This piece anchors one corner of a motion platform to a concrete floor and carries the feet of two slanting legs. Datum: the middle of its outer edge at floor level, x along that edge, y inward.

- Two leg seats, about 100 × 110 mm, stand 25 mm above the floor at (±101.1, 97.1). Each has a 12 mm centre dowel and four M8 threads, ±28 mm along the leg's plane and ±25 mm across. The planes lie at 60° to the outer edge and converge outward.
- Each leg pushes or pulls up to 14.6 kN through a joint at (±123.1, 135.3), 123 mm above the floor. It leans inward 24° from plumb at mid travel, and in work tilts up to 17° from there.
- Tie bars run along 60° lines from (±154.7, 0). Their lugs lie on top at 25 mm, with M8 screws at (±222.4, 139.1), (±194.9, 91.5) and (±167.4, 43.9), and 8 mm dowels at (±249.9, 186.8). The screws at (±222.4, 139.1) also earth the bars, through bare threads.
- A cable post needs M6 at (±30, 90) and (±30, 184).
- M16 floor anchors, drilled from above; one M6 earth point.
- 36 a year.

The seating height fixes 25 mm of thickness, and the bars' lines fix the slanting sides. I mill the plate from aluminium, from both sides, and anodise it.

Tilted outward, the legs stand as little as 7° from plumb. If both then pull at their limit, the uplift is 2 × 14.6 × cos 7° = 29.0 kN, at their joints, 135 mm from the outer edge. It acts inward of all four anchors, so the plate pries on that edge and each inner anchor takes up to 29.0 × 135 × 57/(2 × (57² + 21²)) = 30 kN, leaving out the little that the legs' inward pull takes off. The 18 mm holes stand at (±30, 57) and (±110, 21), clear of seats, lugs and post, so a drill reaches them with everything mounted. The outer two pass through a rim, 292 × 32 mm and 5 mm high, along the outer edge.

The seats are screwed on from below. Counterbores 9 mm deep hide the 8 mm heads from the floor and leave 16 mm of plate under them. The bars' M8 threads are 17 mm deep and the M6 threads 13 mm, all from above. The earth point has a 16 mm spot face, 0.3 mm deep, left bare because anodising insulates. For the same reason the M8 threads at (±222.4, 139.1) are plugged while the plate is anodised.

The part in CadQuery (millimetres):

```python
"""Corner plate."""

from math import cos, radians, sin, sqrt
import cadquery as cq

PLATE_T = 25  # thickness
LEG_PLANE = 600  # the two legs of a side lie in one upright plane, this far from the middle of the platform
SEAT_LOW = 837  # along a side, to where a leg's axis meets its corner plate
SIDES = (0, 120, 240)
METRIC = {3: (0.5, 2.5, 3.4, 6.5, 5.5, 2.5), 4: (0.7, 3.3, 4.5, 8, 7, 3), 5: (0.8, 4.2, 5.5, 10, 8.5, 4), 6: (1, 5, 6.6, 11, 10, 5), 8: (1.25, 6.8, 9, 14, 13, 6), 10: (1.5, 8.5, 11, 17, 16, 8), 12: (1.75, 10.2, 13.5, 20, 18, 10)}
PITCH, CORE, CLEAR, CBORE = ({d: row[k] for d, row in METRIC.items()} for k in range(4))
RUNOUT = 3  # pitches of drilled hole below a blind thread
BAR_IN = 695
LUG_ROW, LUG_SCREWS, LUG_DOWEL, LUG_DOWEL_D = 11, (740, 795, 850), 685, 8
CORNER_IN, CORNER_OUT, CORNER_R, CORNER_BEVEL = 892, 1122, 8, 1
RIM_L, RIM_W, RIM_H, RIM_AT = 292, 32, 5, 21  # raised along the outer edge
ANCHOR_D, ANCHORS = 18, [(s * x, y) for s in (-1, 1) for x, y in ((30, 57), (110, RIM_AT))]  # M16 floor anchors, all open to a drill from above
EARTH_AT, EARTH_PAD, EARTH_PAD_DEEP = (-175, 205), 16, 0.3  # its spot face is left bare of anodising
POST_AT = 137
FOOT_HOLES = [(x, y) for x in (-30, 30) for y in (-47, 47)]
SEAT_DOWEL = 12
SEAT_SCREWS = [(x, y) for x in (-28, 28) for y in (-25, 25)]


def tapped(body, points, d, depth):
    """A thread of that depth, in a hole that is drilled deeper."""
    return body.pushPoints(points).cboreHole(CORE[d], d, depth, depth + RUNOUT * PITCH[d])


def turned(x, y, angle):
    c, s = cos(radians(angle)), sin(radians(angle))
    return x * c - y * s, x * s + y * c


def on_corner(along, out):
    """A point of each of the two sides that meet at a corner plate, in that plate's coordinates."""
    x, y = turned(along, out, SIDES[2])
    return [(x, y + CORNER_OUT), (-x, y + CORNER_OUT)]


CORNER_OUTLINE = [(s * (2 * BAR_IN - r) / sqrt(3), CORNER_OUT - r) for s, r in ((-1, CORNER_OUT), (1, CORNER_OUT), (1, CORNER_IN), (-1, CORNER_IN))]
CORNER_SEATS = on_corner(SEAT_LOW, LEG_PLANE)
CORNER_SEAT_SCREWS = [p for x, y in SEAT_SCREWS for p in on_corner(SEAT_LOW + x, LEG_PLANE + y)]
CORNER_BAR_SCREWS = [p for s in LUG_SCREWS for p in on_corner(s, BAR_IN - LUG_ROW)]
CORNER_BAR_DOWELS = on_corner(LUG_DOWEL, BAR_IN - LUG_ROW)
CORNER_SMALL_TAPS = [(x, y + POST_AT) for x, y in FOOT_HOLES] + [EARTH_AT]
CORNER_TAP = 17
SMALL_TAP = 13
SUNK_M8 = 9


def bevelled(block):
    """Rounded upright edges, and a bevel around the top."""
    return block.edges("|Z").fillet(CORNER_R).faces(">Z").edges().chamfer(CORNER_BEVEL)


rim = bevelled(cq.Workplane("XY").center(0, RIM_AT).rect(RIM_L, RIM_W).extrude(PLATE_T + RIM_H))
plate = bevelled(cq.Workplane("XY").polyline(CORNER_OUTLINE).close().extrude(PLATE_T)).union(rim)

plate = plate.copyWorkplane(cq.Workplane("XY", origin=(0, 0, PLATE_T + RIM_H)))
for points, d in ((ANCHORS, ANCHOR_D), (CORNER_SEATS, SEAT_DOWEL), (CORNER_BAR_DOWELS, LUG_DOWEL_D)):
    plate = plate.pushPoints(points).hole(d)

plate = plate.copyWorkplane(cq.Workplane("XY", origin=(0, 0, PLATE_T)))
plate = tapped(plate, CORNER_BAR_SCREWS, 8, CORNER_TAP)
plate = tapped(plate, CORNER_SMALL_TAPS, 6, SMALL_TAP)
plate = plate.pushPoints([EARTH_AT]).hole(EARTH_PAD, EARTH_PAD_DEEP)

# the seats have nothing that wears, and are screwed on from below, for good, with thread locker
plate = (
    plate.copyWorkplane(cq.Workplane("XY"))
    .pushPoints(CORNER_SEAT_SCREWS)
    .circle(CBORE[8] / 2)
    .cutBlind(SUNK_M8)
    .pushPoints(CORNER_SEAT_SCREWS)
    .circle(CLEAR[8] / 2)
    .cutBlind(PLATE_T)
)

result = plate
```
